Rotating brushes under a floor-cleaning robot throw dirty water forward, and this part closes the gap between the robot's front plate and the floor. The plate is upright, 448 mm wide, and has four M4 threads in one level line, 65 and 195 mm to each side of its middle; its lower edge lies 12 mm below that line. A steel strip 16 mm high, centred on the same line, clamps the part against the plate. At work the line runs 60 mm above the floor, and it sinks by up to 30 mm more over hollows and as the brushes wear. The floor is hard and wet with detergent, and must not be scratched. 60 are needed a year.

The part has to nearly reach the floor, and then survive being pushed 24 mm into it. That calls for something that bends, so I cut it from 3 mm EPDM sheet, which stands water and detergent and is too soft to scratch the floor. It must be a non-marking grade, as common black sheet can leave streaks where it drags. It needs no mould.

It is a plain rectangle, 448 mm long like the plate. It hangs 54 mm below the screw line, which leaves 6 mm above the floor at work: spray is caught, and the edge does not wear all day. That holds until the brushes have worn by 6 mm; from then on the edge rubs all the time, and wears. With the line 30 mm lower, the last 24 mm fold over and drag.

Above the line it rises 10 mm, 2 mm past the clamping strip, so the strip bears on rubber over its full height. The four holes are 4.5 mm for the M4 screws. The strip, not the holes, carries the pull.

The part in FreeCAD (millimetres):

```python
"""Front skirt, drawn lying flat: x runs along the plate, y is up at work, z goes through the rubber. The origin is the middle of the screw line.
SKIRT_Z and APRON_SCREW_Z are heights above the floor with the robot parked, 80 mm more than at work."""

import FreeCAD as App
import Part
from FreeCAD import Vector

UP = Vector(0, 0, 1)
CLEAR = {3: 3.4, 4: 4.5, 5: 5.5, 6: 6.6, 8: 9, 10: 11}  # ISO 273 medium


def holes(shape, points, way, d, depth):
    """Holes that start at the points and run along way. A thread is plain, at its major diameter."""
    return shape.cut([Part.makeCylinder(d / 2, depth, p, way) for p in points])


SKIRT_Z = (86, 168)
APRON_W = 448
APRON_SCREW_Z = 140
APRON_SCREWS = (-195, -65, 65, 195)
RUBBER_T = 3
low = SKIRT_Z[0] - APRON_SCREW_Z
high = 10
t = RUBBER_T

strip = Part.makeBox(APRON_W, high - low, t, Vector(-APRON_W / 2, low, 0))
strip = strip.makeFillet(2, [e for e in strip.Edges if e.BoundBox.ZLength > t / 2])
strip = holes(strip, [Vector(x, 0, 0) for x in APRON_SCREWS], UP, CLEAR[4], t)

result = strip
Part.show(result)
```
